A small sumo robot wins by grip: it weighs 205 g and pushes opponents across a smooth, dry indoor ring. This tyre is its contact with the floor.

Requirements:
- Fit a rigid rim 36 mm in diameter and 8 mm wide. Midway across, the rim has a ridge 3 mm wide and 0.8 mm high, its outer edges bevelled 0.4 mm, broken by five equally spaced gaps 4 mm wide.
- Hold the axle 22 mm above the floor.
- Stay on the rim and not slip round it at 0.15 N·m, in both directions.
- Go on and come off by hand.
- Stay within the rim's width, as other parts pass close to the inner side.
- Quantity: 20 a year.

Grip on a smooth floor calls for a soft compound, so the tyre is silicone of 30 Shore A. It is cast in a simple two-part mould, which is affordable for 20 a year. The mould parts at mid-tread, and the ring is soft enough to strip off the mould's ridge.

The outside is cast at 43.3 mm, to come to the 44 mm that suits the axle height once it is on the rim, and the full 8 mm width is used. The shoulders are rounded to 1.2 mm.

The bore is 35.2 mm, so the tyre stretches 0.8 mm, or 2.3%, onto the rim and grips it. Rubber keeps its volume, so the stretch also carries the tread out, by about 0.7 mm across. Cast at 44 mm, the tyre would come to about 44.7 mm and hold the axle about 0.35 mm too high, hence the 43.3 mm. A central groove fits over the ridge and stops sideways creep.

Friction alone isn't trusted with the torque. Five lugs cross the groove and lie in the gaps in the ridge. At stall they share 150 N·mm / 18.4 mm = 8 N. Over five roots of 4 × 3 mm, that is about 0.14 MPa in shear.

The lugs' flanks are the weak spot, so the lugs reach in to the bore, 35.2 mm across, and on the rim they meet the ridge's full 0.8 mm height. Lugs that stopped at 36 mm across, 0.4 mm short of the bore, would meet only the outer half of it. There the bevels leave the ridge 2.6 mm wide on average, and 8 N on five flanks of 2.6 × 0.4 mm is about 1.5 MPa, more than this silicone's modulus of about 1.1 MPa: such lugs could ride over the ridge and let the tyre slip at 0.15 N·m. The full height adds 3 × 0.4 mm to each flank, which more than halves the pressure, to about 0.7 MPa, less what friction takes. The first casting is still to be tried on a rim at 0.15 N·m, in both directions.

The model, in CadQuery:

```python
"""Tyre."""

import cadquery as cq

TYRE_D, TYRE_W, TYRE_SHOULDER, TYRE_STRETCH = 43.3, 8, 1.2, 0.8  # as cast; on the rim it comes to 44 mm across
RIM_D, RIM_T = 36, 1.6
RIDGE_W, RIDGE_H = 3, 0.8  # keeps the tyre on
TYRE_LUG_W = 4  # a lug of the tyre lies in each gap of the ridge and takes the drive
SPOKES = 5  # the wheel's spokes; the ridge has a gap at each


def tyre_lugs():
    """Where the rim's ridge is broken; z = 0 in the middle of the tread."""
    bore = cq.Workplane("XY").circle((RIM_D - TYRE_STRETCH) / 2).extrude(RIDGE_W, both=True)
    return (
        cq.Workplane("XY")
        .polarArray(RIM_D / 2, 0, 360, SPOKES)
        .rect(2 * RIM_T, TYRE_LUG_W)
        .extrude(RIDGE_W / 2, both=True)
        .cut(bore)  # in to the bore, to meet the ridge's full height
    )


bore, lugs = (RIM_D - TYRE_STRETCH) / 2, tyre_lugs()
groove = (
    cq.Workplane("XY", origin=(0, 0, (TYRE_W - RIDGE_W) / 2))
    .circle(RIM_D / 2 + RIDGE_H)
    .extrude(RIDGE_W)
)
tyre = (
    cq.Workplane("XY")
    .circle(TYRE_D / 2)
    .extrude(TYRE_W)
    .edges("%CIRCLE")
    .fillet(TYRE_SHOULDER)
    .cut(cq.Workplane("XY").circle(bore).extrude(TYRE_W))
    .cut(groove)
    .union(lugs.translate((0, 0, TYRE_W / 2)))
)

result = tyre
```
